A laser engraver's carriages roll on grooved wheels. One side of each wheel set must be adjustable, so that the fitter can press the wheels into their track without play.
- The part sits between a wheel's bearing and a steel plate, round an M5 axle bolt.
- The plate has a reamed 8 mm hole and is 2.66 mm thick in two places, 1.9 mm in the third.
- From the bearing's inner ring to the plate is 5.5 mm. A shim 1 mm thick and 8 mm across lies on the ring.
- Turning the part must shift the axle by at least 0.5 mm each way, with a spanner from the side, while the bolt is in place.
- A washer and lock nut on the plate's far side then clamp everything.
- Worst radial load is about 80 N, when the head runs into an obstacle.
- 4,500 a year.

The spanner and the round seat suggest hexagon bar with a turned pilot. I use free-cutting steel, zinc plated.

The hexagon is 9.525 mm across flats and 4.5 mm high, which fills the 5.5 mm gap together with the shim. The shim also keeps the hexagon off the part of the bearing that turns.

The pilot is 7.94 mm across, so it turns in the 8 mm seat with little play. It is 1.7 mm long, shorter than the thinnest plate, so the nut clamps the plate and not the pilot's end.

The 5.1 mm axle hole is drilled 0.6 mm off centre in a jig. That shifts the axle 0.6 mm each way and leaves 0.8 mm of wall at the pilot's thin side. At this throw 80 N turns the part with only 48 N·mm, which the clamped faces hold by friction.

The model, in FreeCAD:

```python
"""Eccentric."""

import math

import FreeCAD as App
import Part
from FreeCAD import Vector

SHIM_T = 1
SPACER_BORE = 5.1
SPACER_L = 5.5
SPACER_EDGE = 0.2
ECCENTRIC_AF = 9.525
ECCENTRIC_SEAT = 8
ECCENTRIC_PLAY = 0.06
ECCENTRIC_PILOT = 1.7
THROW = 0.6

bottom = SHIM_T - SPACER_L
corner_radius = ECCENTRIC_AF / 2 / math.cos(math.radians(30))
corners = [
    Vector(
        corner_radius * math.cos(math.radians(60 * i)),
        corner_radius * math.sin(math.radians(60 * i)),
        bottom,
    )
    for i in range(6)
]
hexagon = Part.Face(Part.makePolygon(corners + corners[:1]))
eccentric = hexagon.extrude(Vector(0, 0, -bottom))

pilot = Part.makeCylinder((ECCENTRIC_SEAT - ECCENTRIC_PLAY) / 2, ECCENTRIC_PILOT)
top_edges = [e for e in pilot.Edges if e.CenterOfMass.z > ECCENTRIC_PILOT - 0.01]
pilot = pilot.makeChamfer(SPACER_EDGE, top_edges)
eccentric = eccentric.fuse(pilot).removeSplitter()

bore = Part.makeCylinder(
    SPACER_BORE / 2, ECCENTRIC_PILOT - bottom + 2, Vector(-THROW, 0, bottom - 1)
)
eccentric = eccentric.cut(bore)

result = eccentric
Part.show(result)
```
